Two round leads, each 3 mm in diameter, run from the wet underside of a spraying drone up into its electronics bay. They cross two walls, and each crossing needs a seal against spray. One design should serve both; that makes 200 a year.

- First wall: 3 mm aluminium plate with a 20 mm hole, its edges chamfered 0.3 mm.
- Second wall: 1.5 mm plastic cover with a 16.5 mm hole in a flat area, open above for 15 mm. The seal may lie on top of it.
- The leads have their plugs on before the seal is fitted, and the plugs are larger than the leads.
- Cleaning liquids, rain, sunlight and vibration. No pressure difference.

The plugs settle the shape: the seal has to go on sideways. It is a flat disc with two 3 mm bores, each slit through to the rim, so that a lead is pressed in from the edge.

The disc is 21 mm across. In the 20 mm hole it is squeezed by 1 mm on the diameter, which closes the 0.2 mm slits and holds the disc by friction. Its 3 mm thickness fills the plate from face to face. On the plastic cover the same disc overlaps the 16.5 mm hole by 2.25 mm all round, enough for a ring of adhesive. Nothing squeezes it there, so adhesive alone would leave its slits open if it lay only under the disc, and rain or spray on the cover would seep through two 0.2 mm gaps. Once the leads are in, both slits are therefore filled through their full depth, and each lead is ringed, with the flexible adhesive that bonds the disc. EPDM takes adhesive poorly, so this disc is primed first, slits included. To change a lead, the disc is cut away and a new one bonded on. The filled joint still needs a spray test.

The bores are 4.4 mm apart, which leaves 1.4 mm of rubber between the leads. EPDM stands up to water and weather. The disc is laser cut from sheet, so it needs no mould for a few hundred pieces.

CAD program (build123d, mm):

```python
"""Valve lead seal."""

import math
from build123d import *

LEAD_WAY_D = 20
LEAD_SEAL_T = 3
LEAD_SEAL_GRIP = 1
LEAD_SEAL_SLIT = 0.2  # squeezed shut in the plate, filled with adhesive on the cover
MAIN_LEAD = 7
ARM_LEAD = 4
FEED_LEAD = 3
LEAD_WEB = 1.4
MAIN_LEAD_X, ARM_LEAD_X, FEED_LEAD_X = ((d + LEAD_WEB) / 2 for d in (MAIN_LEAD, ARM_LEAD, FEED_LEAD))  # half the pitch of a pair in its seal
bores = [(side * FEED_LEAD_X, 0, FEED_LEAD) for side in (-1, 1)]

d = LEAD_WAY_D + LEAD_SEAL_GRIP
with BuildPart() as seal:
    with BuildSketch():
        Circle(d / 2)
        for x, y, bore in bores:
            with Locations((x, y)):
                Circle(bore / 2, mode=Mode.SUBTRACT)
                Rectangle(d, LEAD_SEAL_SLIT, math.degrees(math.atan2(y, x)), align=(Align.MIN, Align.CENTER), mode=Mode.SUBTRACT)
    extrude(amount=LEAD_SEAL_T)

result = seal.part
```
